- Job: it steadies the top of a cinema camera in its gimbal cage. The camera's weight stands on a plate below.
- The camera carries an aluminium rail, 22 mm wide and 19 mm high. The rail must slide fore and aft for balance, lock by hand tool from the right, and draw out forward with the camera.
- The datum is the middle of the rail's top.
- Above: a tube clamp with a flat face at 5.5 mm, and two M3 threads at 12 mm before and behind the datum.
- Below: the camera's fan hood passes at 15 mm under the datum, and a plugged-in module begins 22 mm to the left.
- Load: half of 5.4 kg at 3 g, or 80 N, from the side or along the rail.
- Play at the rail shows in the picture.
- 40 a year.

Play decides this piece: the rail has to slide, yet may not rattle. A milled channel of 22.1 mm in 6061-T6 leaves 0.05 mm at each side, which a printed one wouldn't hold.

The shoe is 34 mm square. Its roof fills the 5.5 mm between rail and tube clamp. The two M3 screws go up from inside the channel with countersunk heads, so the rail passes under them. The cheeks reach 10 mm down, enough to guide the rail and short enough for the fan hood.

Each cheek is nearly 6 mm thick. That gives the M4 locking screw in the right one about one and a half diameters of thread. It pushes the rail against the other cheek, which takes up the play. At 500 N and a friction of 0.15 on both sides it holds 150 N along the rail, against 80.

CAD program (CadQuery, mm):

```python
"""Rail shoe. The top rail slides in it, to balance the camera or to take it out; the screw in its right cheek, at -x, locks the rail.

The origin lies on the camera's tilt axis, 83 mm straight under the datum; y runs to the rear and z up.
"""

import cadquery as cq

CLEARANCE = {2: 2.4, 2.5: 2.9, 3: 3.4, 4: 4.5, 5: 5.5, 6: 6.6}
SUNK_HEAD = {3: (6.72, 2), 4: (8.96, 2.5)}  # head, key
TUBE_D = 25
CAGE_TUBE_D = 15
CLAMP_RISE, CLAMP_SCREW = {TUBE_D: 14.5, CAGE_TUBE_D: 9.5}, {TUBE_D: 17, CAGE_TUBE_D: 12}
CAGE_TOP = 98
CAMERA_Z = (-56, 64)

RAIL_H = 19
RAIL_HALF = 11
RAIL_TOP = CAMERA_Z[1] + RAIL_H
SHOE_HALF, SHOE_Z, SHOE_PLAY = 17, (RAIL_TOP - 10, CAGE_TOP - CLAMP_RISE[CAGE_TUBE_D]), 0.05
SHOE_SCREWS, SHOE_LOCK = [(0, way * CLAMP_SCREW[CAGE_TUBE_D]) for way in (-1, 1)], (-SHOE_HALF, 0, RAIL_TOP - 5)

base = cq.Workplane("XY", origin=(0, 0, SHOE_Z[0]))
channel = base.box(
    2 * (RAIL_HALF + SHOE_PLAY), 2 * SHOE_HALF, RAIL_TOP - SHOE_Z[0], centered=(True, True, False)
)
channel_roof = cq.Workplane(cq.Plane(origin=(0, 0, RAIL_TOP), xDir=(1, 0, 0), normal=(0, 0, -1)))

result = (
    base.box(2 * SHOE_HALF, 2 * SHOE_HALF, SHOE_Z[1] - SHOE_Z[0], centered=(True, True, False))
    .edges("|Z")
    .fillet(2)
    .cut(channel)
    .copyWorkplane(channel_roof)
    .pushPoints(SHOE_SCREWS)
    .cskHole(CLEARANCE[3], SUNK_HEAD[3][0], 90)
    .copyWorkplane(cq.Workplane("YZ", origin=SHOE_LOCK))
    .circle(4 / 2)
    .cutBlind(SHOE_HALF)
)
```
